This is the top cover and armrest of a bench instrument; 150 a year. Datum: x from the middle, y rearward, z from the bench, in mm.

- The base's rim, at z 76, runs along x ±278, y −178 and y 392. Arms at x ±150 and ±240 reach forward to y −305 at the same height.
- Six screws come up through the base at x ±287, y −105, 90 and 290.
- Forearms rest on both front corners, at most at z 100, with up to 70 N each.
- A Ø64 post rises at (0, −5). It roams 7 in every direction, plus 5.5 forward or 1.75 back. The disc on it has its underside at z 110.
- A column fills x −15 to 28, y 196 to 362. The cover must come off forwards with the column in place.
- A lever needs a Ø66 hole at (−214, −15).
- Two control panels stand on the cover, each on two tapping screws from above, at (±87, 185) and (±292, 149). Their earth nuts need Ø10 holes at (±121, 179).
- A console over the rear bears on the cover at z 91. Four screws go up into it at x ±305, y 195 and 375; its seam rests at (−52, 169) and (−52, 398).
- The electrics below are reached from above, within x ±262, y 205 to 380. Three screws of their circuit board lie further forward, at (−240, 190), (−150, 190) and (−60, 190).
- Overall width at most 760.
- Clean room air; in plain view.

A cover this large, at 150 a year, doesn't pay for an injection tool. I pour it in polyurethane in a two-part resin mould, with 4 mm walls, and paint it. Beside and behind the tray, too, the plateau is hollowed from below to about 4 mm: solid, it would be up to 18 mm deep there, and sink in plain view. The front rib runs up to the roof of this hollow, so that the mould's core draws straight down. The skirt, ribs and bosses have 1° of draft, as upright sides would stick in the mould. This leaves a rib 4 mm wide at its foot and makes it 4.35 mm at its root, or 4.7 mm where the front rib runs up into the plateau.

The armrests lie at z 90. Ribs 4 mm wide reach down to z 76 and stand on the base's rim and on the four forward arms, so the forearms' load goes into the metal; the front and side edges overhang it. Six Ø12 bosses take the tapping screws from below, which leaves the armrests free of heads.

Under the disc the cover rises to a plateau at z 108, 2 mm below it. The post's hole is Ø92, centred at (0, −7), because the post strays further forward than back. At the worst corner of its travel 3 mm remain.

Behind the column the rear edge is open over 72 mm. The column passes through this gap when the deck is lifted and drawn forward. A 19 mm skirt hides the joint with the base.

CAD program (build123d, mm):

```python
"""Deck. The cover with the two armrests, the plateau under the table and the tray."""

import math
from build123d import *

UP = (0, 0, 1)
DOWN = (0, 0, -1)
RIGHT = (1, 0, 0)
BACK = (0, 1, 0)
SIDES = (-1, 1)
HERE = Location()
CUT = Mode.SUBTRACT


class Screws:
    """Like screws, with their places under the heads, in frame."""
    def __init__(self, standard, d, length, places, frame=HERE):
        self.standard, self.d, self.length, self.places, self.frame = standard, d, length, places, frame


def at(x, y, z, way=UP):
    """A place whose z axis points along way."""
    return Location(Plane((x, y, z), x_dir=BACK if abs(way[0]) == 1 else RIGHT if way[0] == 0 else None, z_dir=way))


def tan(degrees):
    return math.tan(math.radians(degrees))


PITCH = {1.6: 0.35, 2: 0.4, 2.5: 0.45, 3: 0.5, 4: 0.7, 5: 0.8, 6: 1, 8: 1.25}
CLEARANCE = {1.6: 1.8, 2: 2.4, 2.2: 2.5, 2.5: 2.9, 2.9: 3.4, 3: 3.4, 3.5: 3.9, 4: 4.5, 4.2: 4.8, 5: 5.5, 6: 6.6, 8: 9}
WASHER = {3: (3.2, 7, 0.5), 4: (4.3, 9, 0.8), 5: (5.3, 10, 1), 6: (6.4, 12, 1.6)}
CLINCH = (5.4, 7.9, 2)  # self-clinching nut M4: shank, body, height
DECK_Z = 90  # the armrests
TABLE_Z = 125
WALL = 4  # of the polyurethane covers
SHEET = 2
BASE_RIM = 76
BASE_FRONT = -178
BASE_HALF = 278
BASE_BACK = 392
OUTRIGGERS = (150, 240)
OUTRIGGER_TIP = -305
DECK_GAP = 72  # at the rear: the deck lifts over the table post and draws off forward, past the column
DECK_SKIRT, DECK_BACK = 19, 408
DECK_DRAFT = 1  # degrees, on skirt, ribs and bosses
DECK_EDGE = [(0, -247), (58, -252), (96, -263), (117, -279), (129, -300), (144, -318), (172, -329), (208, -331), (249, -326), (276, -315),
             (290, -295), (303, -243), (322, -135), (334, -45), (340, 35), (338, 110), (329, 172), (321, 240), (318, 310), (317, 392)]
PLATEAU = [(-246, 102, 0.5), (-110, 96, 18), (-5, 92, 18)]  # y, half width at the deck, height
PLATEAU_LEAN, PLATEAU_FRONT, PLATEAU_FRONT_R = 22, -231, 420
TRAY_HALF, TRAY_BACK = 78, -148
DECK_EARS = [(side * (BASE_HALF + 9), y) for y in (-105, 90, 290) for side in SIDES]
DECK_SCREWS = Screws("TAPPING", 4.2, 16, [at(x, y, BASE_RIM - 6, DOWN) for x, y in DECK_EARS])
CONSOLE_POSTS = [(side * 305, y) for y in (195, 375) for side in SIDES]
CONSOLE_SCREWS = Screws("TAPPING", 4.2, 16, [at(x, y, DECK_Z - WALL, DOWN) for x, y in CONSOLE_POSTS])
PANEL_YAW = 10
PANEL_PLAN = {side: Pos(side * 188, 157, 0) * Rot(0, 0, -side * PANEL_YAW) for side in SIDES}
PANEL_SCREWS = Screws("TAPPING", 3.5, 9.5, [PANEL_PLAN[side] * Pos(u, 10, DECK_Z + SHEET) for side in SIDES for u in (-104, 104)])
PANEL_EARTH_SCREWS = Screws("ISO7045", 4, 6, [PANEL_PLAN[side] * Pos(-side * 70, 10, DECK_Z + SHEET + WASHER[4][2]) for side in SIDES])
MOTHERBOARD_AT, MOTHERBOARD = (-150, 255, 32), (190, 140)
MOTHERBOARD_POSTS = [(MOTHERBOARD_AT[0] + a * (MOTHERBOARD[0] / 2 - 5), MOTHERBOARD_AT[1] + b * (MOTHERBOARD[1] / 2 - 5)) for a in (-1, 0, 1) for b in SIDES]
TABLE_Y = -5
STEP_BACK = 4
POST_D = 64
MOUSE_PIVOT = (-214, -15, 36)  # the lowest of the mouse rod's three swivels
MOUSE_HOLE = 66
CONSOLE_Z = DECK_Z + 1
CONSOLE_SEAM = -52
CONSOLE_PADS = [(CONSOLE_SEAM, y) for y in (169, 398)]
FRAME_BACK = 362


def outline(points):
    """A face through corners (u, v) or (u, v, radius)."""
    with BuildSketch() as sketch:
        turn = sum(a[0] * b[1] - b[0] * a[1] for a, b in zip(points, [*points[1:], points[0]]))
        Polygon(*[p[:2] for p in (points if turn > 0 else points[::-1])], align=None)
        for u, v, radius in (p for p in points if len(p) == 3 and p[2] > 0):
            fillet(sketch.vertices().sort_by_distance((u, v, 0))[0], radius)
    return sketch.face()


def rect(u0, u1, v0, v1, radius=0):
    return [(u0, v0, radius), (u1, v0, radius), (u1, v1, radius), (u0, v1, radius)]


def both_sides(half):
    """The corners of a right half, followed by their mirror images."""
    return [*half, *[(-p[0], *p[1:]) for p in half[::-1] if p[0]]]


def across(axis, value):
    """The sketch plane square to an axis: X takes (y, z), Y takes (x, z), Z takes (x, y)."""
    return {"X": Plane.YZ.offset(value), "Y": Plane.XZ.offset(-value), "Z": Plane.XY.offset(value)}[axis]


def slab(axis, start, end, points, mode=Mode.ADD):
    """Extrudes an outline along an axis."""
    extrude(across(axis, start) * outline(points), amount=end - start, dir={"X": RIGHT, "Y": BACK, "Z": UP}[axis], mode=mode)


def block(x0, x1, y0, y1, z0, z1, mode=Mode.ADD):
    with Locations(((x0 + x1) / 2, (y0 + y1) / 2, (z0 + z1) / 2)):
        Box(abs(x1 - x0), abs(y1 - y0), abs(z1 - z0), mode=mode)


def blend(axis, sections, mode=Mode.ADD, ruled=True):
    """Lofts through (place along the axis, outline)."""
    loft([across(axis, value) * outline(points) for value, points in sections], ruled=ruled, mode=mode)


def boss(places, d, start, end, mode=Mode.ADD):
    """Cylinders between two heights on the z axis of each place."""
    with Locations(*[place * Pos(0, 0, (start + end) / 2) for place in (places if isinstance(places, list) else [places])]):
        Cylinder(d / 2, abs(end - start), mode=mode)


def bore(places, d, start, end):
    boss(places, d, start, end, CUT)


def turned(profile, mode=Mode.ADD, place=HERE):
    """Revolves an outline of (radius, z) about the z axis of a place."""
    revolve(place * (Plane.XZ * outline(profile)), Axis.Z.located(place), mode=mode)


def seats(screws, piece):
    """The screws' places as a piece sees them; piece is its own place, if that isn't the screws' frame."""
    return [place if piece is None else piece.inverse() * screws.frame * place for place in screws.places]


def tapped(screws, piece=None, through=0):
    """Threads for these screws, 1.5 pitches past the tip, with the tap drill beyond; or to the depth given as through."""
    places = seats(screws, piece)
    if screws.standard == "TAPPING":
        return bore(places, round(0.78 * screws.d, 1), 0, -(through or screws.length + 1))
    pitch = PITCH[screws.d]
    bore(places, screws.d, screws.d if screws.standard == "ISO4026" else 0, -(through or screws.length + 1.5 * pitch))
    if not through:
        bore(places, screws.d - pitch, 0, -screws.length - 3.5 * pitch)


def cleared(screws, piece=None, sunk=0, depth=0):
    """Clearance holes for these screws, with their countersinks, or with counterbores as deep as sunk."""
    places = seats(screws, piece)
    bore(places, CLEARANCE[screws.d], 0, -(depth or screws.length))
    if screws.standard == "ISO10642":
        with Locations(*[place * Pos(0, 0, -0.31 * screws.d) for place in places]):
            Cone(screws.d / 2, 1.12 * screws.d, 0.62 * screws.d, mode=CUT)
    if sunk:
        bore(places, 2 * screws.d + (0.7 if screws.standard == "TAPPING" else 0.5 if screws.d < 4 else 0 if screws.d < 6 else -1), 0, sunk)


def rib(x0, x1, y0, y1, top=DECK_Z - 1, mode=Mode.ADD):
    """Stands on the base, and widens upward by its draft."""
    wider = (top - BASE_RIM) * tan(DECK_DRAFT)
    blend("Z", [(BASE_RIM, rect(x0, x1, y0, y1)), (top, rect(x0 - wider, x1 + wider, y0 - wider, y1 + wider))], mode)


def drafted_boss(places, d, foot, top):
    """Bosses of this diameter at the foot, which widen upward by their draft."""
    with Locations(*[place * Pos(0, 0, (foot + top) / 2) for place in places]):
        Cone(d / 2, d / 2 + (top - foot) * tan(DECK_DRAFT), top - foot)


def deck_body(inset):
    """The deck as a solid; with an inset, the room under it."""
    top, edge = DECK_Z - inset, [Vector(p) for p in both_sides(DECK_EDGE[::-1])]
    ways = [(b - a).normalized() for a, b in zip([edge[0], *edge], [*edge[1:], edge[-1]])]
    wider = 0.7 * inset  # as the tray's sides slope, this and the drop by the inset leave the wall between tray and room

    def section(half, height):
        foot = half - inset + (14 + inset) * tan(PLATEAU_LEAN)
        return [(foot, top - 14), (foot - (14 + height) * tan(PLATEAU_LEAN), top + height, 5.5 - inset)]

    with BuildPart() as plateau:
        blend("Y", [(y, both_sides(section(half, height))) for y, half, height in PLATEAU])
        revolve(across("Y", PLATEAU[-1][0]) * outline([(0, top - 14), *section(*PLATEAU[-1][1:]), (0, top + PLATEAU[-1][2])]), Axis((0, PLATEAU[-1][0], 0), UP), 180)
        turned([(0, -20), (PLATEAU_FRONT_R - 4, -20), (PLATEAU_FRONT_R - 4, -1), (PLATEAU_FRONT_R + 16, 9), (0, 9)], CUT, Pos(0, PLATEAU_FRONT - PLATEAU_FRONT_R, top))
        blend("Z", [(top + 2 + rise, rect(-TRAY_HALF - flare, TRAY_HALF + flare, -300, TRAY_BACK + flare, 30 + flare))
                    for rise, flare in ((0, wider - 3), (1, wider - 0.5), (3, wider + 1), (20, wider + 7))], CUT)
        if inset:  # the front rib runs up to the roof
            rib(-120, 120, BASE_FRONT + 0.5, BASE_FRONT + 4.5, DECK_Z + 20, CUT)
    with BuildPart() as deck:
        for rise in (0, DECK_SKIRT):  # the skirt leans in by its draft
            lean = inset + rise * tan(DECK_DRAFT)
            rim = [p + Vector(way.Y, -way.X) * lean for p, way in zip(edge, ways)]
            with BuildSketch(Plane.XY.offset(top - DECK_SKIRT + rise)):
                with BuildLine():
                    Spline(*rim, tangents=[(0, -1), (0, 1)])
                    back, radius = DECK_BACK - lean, DECK_BACK - lean - rim[0].Y
                    RadiusArc(rim[-1], (rim[-1].X + radius, back), radius)
                    Line((rim[-1].X + radius, back), (rim[0].X - radius, back))
                    RadiusArc((rim[0].X - radius, back), rim[0], radius)
                make_face()
        loft(ruled=True)
        if not inset:
            fillet(deck.edges().group_by(Axis.Z)[-1], 3)
        add(plateau.part)
    return deck.part


with BuildPart() as deck:
    add(deck_body(0))
    add(deck_body(WALL), mode=CUT)
    for side in SIDES:  # ribs that lie on the base's rim and outriggers
        for x, front, back in ((BASE_HALF - 2.5, OUTRIGGER_TIP, BASE_BACK), *((x, OUTRIGGER_TIP - 5, -60) for x in OUTRIGGERS)):
            rib(side * x - 2, side * x + 2, front, back)
    rib(-BASE_HALF, BASE_HALF, BASE_BACK - 4.5, BASE_BACK - 0.5)
    rib(-BASE_HALF, BASE_HALF, BASE_FRONT + 0.5, BASE_FRONT + 4.5)
    drafted_boss([Pos(x, y) for x, y in DECK_EARS], 12, BASE_RIM, DECK_Z - 1)
    drafted_boss(PANEL_SCREWS.places, 10, -13, -SHEET - 1)
    boss([Pos(x, y) for x, y in CONSOLE_POSTS + CONSOLE_PADS], 12, DECK_Z - 1, CONSOLE_Z)
    slab("Z", BASE_RIM, DECK_Z + 1, both_sides([(70, 182, 6), (70, 205, 6), (262, 205, 12), (262, 380, 12)]), CUT)
    bore(Pos(0, TABLE_Y - STEP_BACK / 2), POST_D + 28, DECK_Z, TABLE_Z)
    block(-DECK_GAP / 2, DECK_GAP / 2, FRAME_BACK, DECK_BACK, 0, DECK_Z, CUT)
    bore([Pos(x, y, DECK_Z) for x, y in MOTHERBOARD_POSTS[:4:2]], 12, 0, -WALL)  # for the screwdriver
    bore(Pos(*MOUSE_PIVOT[:2], DECK_Z), MOUSE_HOLE, 0, -WALL)
    tapped(DECK_SCREWS)
    tapped(PANEL_SCREWS)
    bore(PANEL_EARTH_SCREWS.places, CLINCH[1] + 2, 0, -8)
    cleared(CONSOLE_SCREWS)

result = deck.part
```
